- Carries a robot's tilting head on one side, with the gears of the last two axes.
- Datum: forearm axis x (forward) crossing the tilt axis z.
- Rear plate at x = −190: M6 at (y, z) = (0, 38), (±50, 38), (±61, 135); 6 mm dowels at (±25, 38).
- Head bearing: 130 mm outside, z = 68 to 84, fitted from below. Its clamp ring has a 4 mm spigot and twelve M4 on 141 mm.
- Ring gears, up to 120 mm across, fitted from above; with their pinions they reach z = 124. Their cover is 152 mm across, with six M4 on 143 mm.
- Pinion shafts along x at (31, 109) and (−19, 112.5). Their 42 mm bearing rings lie from x = −163.5 to −85.5, fitted from behind. A clamp 48 mm across, round but for two corners, holds each set there, with an M5 in each corner, at (19, −19) and (−19, 19) from the shaft.
- Motor pinions, 22 mm across, at (31, 79) and (−31, 85); each drives a 42 mm wheel on its pinion shaft.
- Hoses: nothing within 25 mm of the x axis.
- Peaks: 20 kN on the head bearing, 5.5 kN pinion thrust. Grease inside, coolant outside.
- 3,000 a year.

Everything must stand on one side of the hoses, so the housing is a one-sided box: a round gear room over the tilt axis, and a neck back to the forearm. A356, gravity die cast round one sand core, gives the closed, light shape at this volume.

The head bearing sits in a 130.04 mm bore from below, against a shoulder 6 mm thick and bored to 122 mm. Above it the gear room opens to 134 mm, 7 mm clear of the largest ring, and a cover closes it at z = 127. So bearing and gears go in from opposite sides.

Both pinion bores are cut from the back face. Each is 42 mm down to a shoulder that takes the forward thrust, opened to 39 mm for the bearing's cage. When the drive reverses, the thrust pulls backward on the clamp and its two M5, 2.75 kN each at the peak. The back flange reaches down to about z = 28, still clear of the hoses. That puts three screws 97 mm below the other two, a good lever against tilt. In between, the underside rises to z = 70.

The model, in CadQuery:

```python
"""Wrist housing."""

import math
import cadquery as cq

FOREARM_LENGTH = 890  # J3 to the wrist centre
DRAFT = 2
STOCK = 3  # on machined faces of castings
LEAD = 0.6
PLAY = 0.04
DRILL_POINT = 140
M = {
    4: dict(pitch=0.7, core=3.3, clear=4.5),
    5: dict(pitch=0.8, core=4.2, clear=5.5),
    6: dict(pitch=1, core=5, clear=6.6),
}
CLAMP_GAP = 0.25  # under a clamp ring, so that it bears on the bearing alone, even on one that is 0.12 narrow
SPUR_MODULE, PINION_TEETH, WHEEL_TEETH = 1, 20, 40
SPUR_CENTRES = SPUR_MODULE * (PINION_TEETH + WHEEL_TEETH) / 2
J5_HYPOID = dict(ratio=30, offset=31, inner=49, outer=60)
J6_HYPOID = dict(ratio=15, offset=-19, inner=27, outer=37)
PINION_D = 22
TAPER_OD = 42
TAPER_W = 15
CUP_W = 11.5
CONE_SHOULDER = 26
CAGE_ROOM = 39
LONG_SPACER = 55
WHEEL_LENGTH = 14
NUT_T = 7
ZERO_D, ZERO_DEPTH = 4, 6
PLATE_T = 10
FOREARM_END = 690
WRIST_BACK = FOREARM_END + PLATE_T - FOREARM_LENGTH
WRIST_R, WRIST_TOP, WRIST_PARTING = 76, 127, 100
WRIST_ROWS = [
    (-196, -76, 76, 28, 144, 9, 9),
    (-176, -76, 76, 29, 144, 9, 9),
    (-156, -73, 73, 50, 143, 7, 6),
    (-130, -68, 68, 70, 142, 5, 4),
    (-95, -66, 66, 70, 141, 5, 4),
    (-55, -72, 72, 56, 138, 7, 7),
    (0, -78, 78, 54, 134, 9, 9),
]
WRIST_SCREWS = ((-50, 38), (0, 38), (50, 38), (-61, 135), (61, 135))
WRIST_DOWELS = ((-25, 38), (25, 38))
J5_PINION_Z, J6_PINION_Z, J6_MOTOR_LEAN = 109, 112.5, 24
CLAMP_SIDE = 48
CLAMP_PILOT = 2
CLAMP_SCREWS = ((-19, 19), (19, -19))
J5_BEARING = (90, 130, 16)
J5_BEARING_Z = 68
J5_CLAMP_CIRCLE = 141
J5_BEARING_TOP = J5_BEARING_Z + J5_BEARING[2]
J5_SHOULDER = 122
J5_SHOULDER_T = 6
J5_ROOM = 134
J5_SPIGOT = 4
WRIST_UNDER = J5_BEARING_Z - J5_SPIGOT + CLAMP_GAP
WRIST_LID_CIRCLE = 143
X, Y, Z = cq.Vector(1, 0, 0), cq.Vector(0, 1, 0), cq.Vector(0, 0, 1)
SLOPE = math.tan(math.radians(DRAFT))


def polar(r, angle):
    return (r * math.cos(math.radians(angle)), r * math.sin(math.radians(angle)))


def ring(d, count, z, start=0):
    return [(*polar(d / 2, start + 360 * k / count), z) for k in range(count)]


def block(x0, x1, y0, y1, z0, z1):
    return cq.Workplane("XY", origin=(x0, y0, z0)).box(x1 - x0, y1 - y0, z1 - z0, centered=False)


def turned(profile, points, axis):
    """Solids of revolution about the axis, one at each point, from corners (radius, height)."""
    tool = cq.Workplane("XZ").polyline(profile).close().revolve(360, (0, 0, 0), (0, 1, 0)).val()
    return cq.Workplane("XY").newObject([tool.moved(cq.Location(cq.Plane(p, normal=axis))) for p in points])


def seat(at, axis, steps, stock=0):
    """A stepped bore. steps: (diameter, depth), or (diameter, depth, "H7") for a fit with a lead-in."""
    profile, top = [(0, stock)], stock
    for d, depth, *fit in steps:
        profile += [(d / 2 + LEAD, top), (d / 2, top - LEAD)] if fit else [(d / 2, top)]
        top = -depth
        profile.append((d / 2, top))
    return turned(profile + [(0, top)], [at], axis)


def tapped(points, axis, size, depth, through=0, fine=0):
    """Tapped holes. through: how deep the core hole goes, if it breaks through; fine: the pitch, if not coarse."""
    pitch = fine or M[size]["pitch"]
    r, c = size / 2, (size - fine if fine else M[size]["core"]) / 2
    bottom = through or depth + 2 * pitch
    tip = bottom + c / math.tan(math.radians(DRILL_POINT / 2))
    return turned([(0, 0.2), (r, 0.2), (r, -depth), (c, -depth), (c, -bottom), (0, -tip)], points, axis)


def drilled(points, axis, d, depth):
    """Plain holes, drilled from the points."""
    r = d / 2
    tip = depth + r / math.tan(math.radians(DRILL_POINT / 2))
    return turned([(0, 0.2), (r, 0.2), (r, -depth), (0, -tip)], points, axis)


def zero_hole(at, axis, d=ZERO_D, depth=ZERO_DEPTH):
    """One of two reamed holes that stand in line across a joint at its zero, for the pins of the mastering gauge"""
    return drilled([cq.Vector(at) + axis], axis, d, depth + 1)


def grease_port(at, axis, length, thread=11):
    """The hole of a taper plug, DIN 906 M10 x 1."""
    return tapped([cq.Vector(at) + axis * 2], axis, 10, thread + 2, length + 2, 1)


def section(x, y0, y1, z0, z1, above, below, mid):
    """A full, rounded outline across X, widest at height mid, with draft both ways from there."""
    y, half, edges = (y0 + y1) / 2, (y1 - y0) / 2, []
    turns = [k * math.pi / 400 for k in range(401)]
    for high, power in ((z1 - mid, above), (z0 - mid, below)):
        lean = min(SLOPE * abs(high), 0.6 * half)
        rise = [abs(math.sin(t)) ** (2 / power) if 0 < k < 400 else 0 for k, t in enumerate(turns)]
        side = [math.copysign(abs(math.cos(t)) ** (2 / power), math.cos(t)) for t in turns]
        fine = [cq.Vector(x, y + (half - lean * r) * s, mid + high * r) for s, r in zip(side, rise)]
        run = [0]
        for a, b in zip(fine, fine[1:]):
            run.append(run[-1] + (b - a).Length)
        points, i = [fine[0]], 0
        for k in range(1, 16):
            s = run[-1] * k / 16
            while run[i + 1] <= s:
                i += 1
            points.append(fine[i] + (fine[i + 1] - fine[i]) * ((s - run[i]) / (run[i + 1] - run[i])))
        points.append(fine[-1])
        ways = [cq.Vector(0, -lean, way * high).normalized() * (run[-1] / 16) for way in (1, -1)]
        edges.append(cq.Edge.makeSpline(points, tangents=ways, parameters=list(range(17)), scale=False))
    return cq.Wire.assembleEdges(edges)


def barrel(row, way):
    """Rows that close a limb round a joint's axis, from the row on that axis outward."""
    x, _, r, *rest = row
    return [(x + way * r * math.sin(a), -r * math.cos(a), r * math.cos(a), *rest) for a in map(math.radians, (14, 28, 42, 54, 65, 75, 83))]


def limb(rows, mid, count=30):
    """A smooth solid along X through the rows, resampled at even steps on curves that never overshoot them."""
    steps = [math.hypot(b[0] - a[0], max(abs(v - u) for u, v in zip(a[1:5], b[1:5]))) for a, b in zip(rows, rows[1:])]
    rates = [[(v - u) / h for u, v in zip(a, b)] for a, b, h in zip(rows, rows[1:], steps)]
    slopes = [rates[0], *([2 * p * q / (p + q) if p * q > 0 else 0 for p, q in zip(a, b)] for a, b in zip(rates, rates[1:])), rates[-1]]
    wires = []
    for i in range(count):
        s, k = i * sum(steps) / (count - 1), 0
        while k < len(steps) - 1 and s > steps[k]:
            s, k = s - steps[k], k + 1
        t, h = s / steps[k], steps[k]
        weights = ((1 + 2 * t) * (1 - t) ** 2, t * t * (3 - 2 * t), t * (1 - t) ** 2 * h, t * t * (t - 1) * h)
        row = [sum(w * v for w, v in zip(weights, values)) for values in zip(rows[k], rows[k + 1], slopes[k], slopes[k + 1])]
        wires.append(section(*row, mid))
    return cq.Workplane(obj=cq.Solid.makeLoft(wires))


def crowned(rows, mid, keep):
    """The rows of a barrel, with their height drawn in toward the tip; keep: what is left there below and above mid."""
    shares = [((k + 1) / len(rows)) ** 2 for k in range(len(rows))]
    return [(*r[:3], *(mid + (z - mid) * (1 - (1 - f) * s) for z, f in zip(r[3:5], keep)), *r[5:]) for r, s in zip(rows, shares)]


def wedge(z, back, front, size=400):
    """Between two faces across X, each with draft both ways from height z."""
    fall = size * SLOPE
    corners = [(back, 0), (back + fall, -size), (front - fall, -size), (front, 0), (front - fall, size), (back + fall, size)]
    return cq.Workplane("XZ", origin=(0, size, z)).polyline(corners).close().extrude(2 * size)


CLAMP_BOLTS = ring(J5_CLAMP_CIRCLE, 12, WRIST_UNDER, 15)
WRIST_LID_BOLTS = ring(WRIST_LID_CIRCLE, 6, WRIST_TOP)


def wrist_drive(gears, z, lean):
    """On a hypoid pinion's axis in the housing's back face: z toward the motor, x toward its pinion."""
    return cq.Plane((WRIST_BACK, gears["offset"], z), (0, *polar(1, -90 - lean)), (-1, 0, 0))


J5_DRIVE, J6_DRIVE = wrist_drive(J5_HYPOID, J5_PINION_Z, 0), wrist_drive(J6_HYPOID, J6_PINION_Z, J6_MOTOR_LEAN)
BEARING_DEPTH = WHEEL_LENGTH + NUT_T + 2  # of the rear cone, under the face that carries a motor plate
CUP_DEPTH = BEARING_DEPTH + TAPER_W - CUP_W


def drive_features(drive, steps):
    """The room of a spur pair, and the bore of the hypoid pinion behind it."""
    return [
        seat(drive.origin, drive.zDir, steps),
        seat(drive.toWorldCoords((SPUR_CENTRES, 0, 0)), drive.zDir, ((25, BEARING_DEPTH),)),
        drilled([drive.toWorldCoords((SPUR_CENTRES, 0, -BEARING_DEPTH))], drive.zDir, 10, 4.5),
    ]


def wrist_drive_features(drive):
    """Cups and outer spacer lie against a shoulder and stand proud of the room's floor, where the clamp is centred on them."""
    floor, shoulder, room = CUP_DEPTH + CLAMP_PILOT + CLAMP_GAP, CUP_DEPTH + 2 * CUP_W + LONG_SPACER, CLAMP_SIDE / 2 + 1.5
    steps = ((2 * room, floor), (TAPER_OD, shoulder, "H7"), (CAGE_ROOM, shoulder + 4.5), (CONE_SHOULDER + 2, shoulder + 8), (PINION_D + 2, 142))
    clamp_plane = cq.Plane(drive.toWorldCoords((0, 0, -floor)), (0, 0, 1), (-1, 0, 0))
    clamp_rooms = [
        cq.Workplane(clamp_plane)
        .center(math.copysign(room / 2, x), math.copysign(room / 2, y))
        .rect(room, room)
        .extrude(floor)
        .edges("|X")
        .fillet(6.5)
        for x, y in CLAMP_SCREWS
    ]
    clamp_screws = tapped([clamp_plane.toWorldCoords((x, y, 0)) for x, y in CLAMP_SCREWS], drive.zDir, 5, 12)
    return [*drive_features(drive, steps), *clamp_rooms, clamp_screws]


WRIST_SEAT = WRIST_BACK + 18  # where the heads of its screws bear
LID_RUN_OUT = 4  # the cover's seat is faced this far off centre, so that the cutter runs clear of the tip
WRIST_PLUGS = [(-176, 0, 141), (-120, 6, 139)]  # sunk; grease inlets for the spur gears and for the ring gears


def wrist_casting():
    rows = WRIST_ROWS + crowned(barrel(WRIST_ROWS[-1], 1), WRIST_PARTING, (0.95, 0.95))
    under = WRIST_UNDER - STOCK
    return (
        limb(rows, WRIST_PARTING, 36)
        .intersect(wedge(WRIST_PARTING, WRIST_BACK - 5, WRIST_R + 1))
        .cut(block(-100, 100, -100, 100, under - 20, under))
    )


def wrist_room():
    """One core: the rooms of the ring gears and of the spur gears, and the hollow neck between them."""
    spurs = block(WRIST_BACK - 35, WRIST_BACK + BEARING_DEPTH, -60, 60, 60, 120).edges("|X").fillet(12)
    neck_back = cq.Sketch().rect(116, 49).vertices().fillet(18)
    neck_front = cq.Sketch().rect(110, 45).vertices().fillet(17)
    neck = (
        cq.Workplane("YZ", origin=(-143, 0, 100.5))
        .placeSketch(neck_back, neck_front.moved(cq.Location(cq.Vector(0, 2, 42))))
        .loft(ruled=True)
    )
    seat_r, shoulder, under, over = J5_BEARING[1] / 2 - STOCK, J5_SHOULDER / 2 - STOCK, J5_BEARING_TOP - STOCK, J5_BEARING_TOP + J5_SHOULDER_T + STOCK
    gears = (
        cq.Workplane("XZ")
        .polyline([(0, 30), (seat_r - 2, 30), (seat_r, under), (shoulder, under), (shoulder, over), (63, over), (64, 142), (62, 165), (0, 165)])
        .close()
        .revolve(360, (0, 0, 0), (0, 1, 0))
        .edges(cq.selectors.RadiusNthSelector(-2))
        .fillet(3)
    )
    grease_way = cq.Workplane("YZ", origin=(-105, 4, 96)).circle(6).extrude(50)
    relief = block(-78, -18, -56, -35, over + 1, 115).edges("|X").fillet(8)
    room = gears.union(neck).union(spurs)
    for drive in (J5_DRIVE, J6_DRIVE):
        for d, depth in ((34, 100), (18, 150)):
            room = room.union(cq.Workplane(drive).circle(d / 2).extrude(-depth))
    return room.union(grease_way).union(relief)


features = [
    # back
    block(WRIST_BACK - 7, WRIST_BACK, -80, 80, 24, 148),
    *wrist_drive_features(J5_DRIVE),
    *wrist_drive_features(J6_DRIVE),
    # screws and dowels
    drilled([(WRIST_BACK, y, z) for y, z in WRIST_SCREWS], -X, M[6]["clear"], 19),
    drilled([(WRIST_BACK, y, z) for y, z in WRIST_DOWELS], -X, 6, 9),
    # lid seat, gear room and lid screws
    seat((LID_RUN_OUT, 0, WRIST_TOP), Z, ((2 * (WRIST_R + LID_RUN_OUT) + 3, 0),), 15),
    seat((0, 0, WRIST_TOP), Z, ((J5_ROOM, WRIST_TOP - J5_BEARING_TOP - J5_SHOULDER_T), (J5_SHOULDER, WRIST_TOP - J5_BEARING_TOP + STOCK + 1)), 1),
    tapped(WRIST_LID_BOLTS, Z, 4, 9),
    # left and right rebates
    block(WRIST_SEAT, -20, 51, 90, WRIST_TOP + 2, WRIST_TOP + 21).edges("|Z").fillet(5),
    block(WRIST_SEAT, -20, -90, -51, WRIST_TOP + 2, WRIST_TOP + 21).edges("|Z").fillet(5),
    # bearing seat and clamp screws
    seat((0, 0, WRIST_UNDER), -Z, ((220, 0), (J5_BEARING[1] + PLAY, J5_BEARING_TOP - WRIST_UNDER, "H7")), STOCK + 1),
    tapped(CLAMP_BOLTS, -Z, 4, 10),
    # plugs
    *[seat(p, Z, ((18, 0),), 7) for p in WRIST_PLUGS],
    *[tapped([p], Z, 10, 10, 24, 1) for p in WRIST_PLUGS],
    # lower rebate
    block(WRIST_SEAT, -145, -90, 90, 27, 46).edges("|Z").fillet(10),
    # grease outlet, beyond both ring gears
    grease_port((WRIST_R + 1, 0, J5_PINION_Z), X, 15, 14),
    # J5 zero
    zero_hole((0, 76, 69), Y),
]

housing = wrist_casting().cut(wrist_room())
for feature in features:
    housing = housing.cut(feature, clean=False)

result = housing
```
